Inside a robot vacuum's dust box, two loose parts need one keeper that can be removed for cleaning. Datum: the round robot's vertical centre axis, y forward, z from the floor, mm.
- Seat for the keeper: z 12.5. Screw bosses for 2.3 mm screws at x -36, 0 and 36, y -6.
- A scraper 1.5 thick, 91.5 long over its ears, floats in a slit at y 0. Its top is at z 11 in use, and it may rise 1.5.
- A flap 71 long, 12 wide, 1.6 thick at the hinge and 1 at the tip turns about y 15.6, z 8.6. Shut, it slopes up 20° to the rear. It must stop after opening 35° more, and its path must stay free.
- The flap's 1.5 mm pins lie in slots open upwards, centred at x ±37.3 and 3.1 long. They must not climb out.
- Free room: y -20 to 20, up to z 26.
- Loads: the parts' own weight and the air. Yearly need: 200,000.

Both loose parts are loaded from above, so one flat frame over them can do every job. It is 1.5 mm thick, in ABS, moulded without slides and held by the three screws.

The rear bar is 94.5 mm long and reaches from y -9.5 to 2.2. It covers the whole slit, and its underside at z 12.5 stops the scraper after exactly 1.5 mm of rise.

In front of it is a window 71.8 mm long for the flap to swing through. The window's front edge is the flap's stop. At 55° from level the flap's back crosses z 12.5 at y 13.6, so the edge lies there, and a bar 5 mm wide remains ahead of it.

At each end a peg of 2.6 x 1.5 mm hangs into the hinge slot. It ends 0.2 mm above the pin, which leaves the flap free to turn but not to lift out.

The part in build123d (millimetres):

```python
"""Scraper clamp."""

from math import atan2, cos, radians, sin, tan
from build123d import *

WALL = 1.5
CLEAR_D = 2.6
SCRAPER_L = 87.5
SCRAPER_EAR = 2
CLAMP_Z = 12.5
CLAMP_SCREWS, CLAMP_REAR_Y = [(x, -6) for x in (-36, 0, 36)], -9.5
FLAP_Y, FLAP_Z, FLAP_TILT, FLAP_OPEN = 15.6, 8.6, 20, 35
FLAP_L, FLAP_W, FLAP_R, FLAP_TIP, FLAP_PIN_D, FLAP_LUG = 71, 12, 0.8, 1, 1.5, 3
FLAP_LUG_X = FLAP_L / 2 + 0.3 + FLAP_LUG / 2
DOWN = (Align.CENTER, Align.CENTER, Align.MAX)
CUT = Mode.SUBTRACT


def level(z):
    return Plane.XY.offset(z)


def flap_stop_y():
    """Where the open flap's back meets the clamp's front bar."""
    back = radians(FLAP_TILT + FLAP_OPEN) - atan2(2 * FLAP_R - FLAP_TIP, FLAP_W)
    open_ = radians(FLAP_TILT + FLAP_OPEN)
    return FLAP_Y + FLAP_R * sin(open_) - (CLAMP_Z - FLAP_Z - FLAP_R * cos(open_)) / tan(back)


rear = CLAMP_REAR_Y
with BuildPart() as clamp:
    with BuildSketch(level(CLAMP_Z)):
        with Locations((0, rear)):
            RectangleRounded(SCRAPER_L + 2 * SCRAPER_EAR + 3, 2.2 - rear, 2, align=(Align.CENTER, Align.MIN))
            RectangleRounded(2 * FLAP_LUG_X + 5, FLAP_Y + 3 - rear, 2, align=(Align.CENTER, Align.MIN))
        with Locations((0, 2.2)):
            RectangleRounded(FLAP_L + 0.8, flap_stop_y() - 2.2, 0.1, align=(Align.CENTER, Align.MIN), mode=CUT)
        with Locations(*CLAMP_SCREWS):
            Circle(CLEAR_D / 2, mode=CUT)
    extrude(amount=WALL)
    with Locations((-FLAP_LUG_X, FLAP_Y, CLAMP_Z), (FLAP_LUG_X, FLAP_Y, CLAMP_Z)):  # pegs that shut the flap's bearings
        Box(FLAP_LUG - 0.4, FLAP_PIN_D, CLAMP_Z - FLAP_Z - FLAP_PIN_D / 2 - 0.2, align=DOWN)

result = clamp.part
```
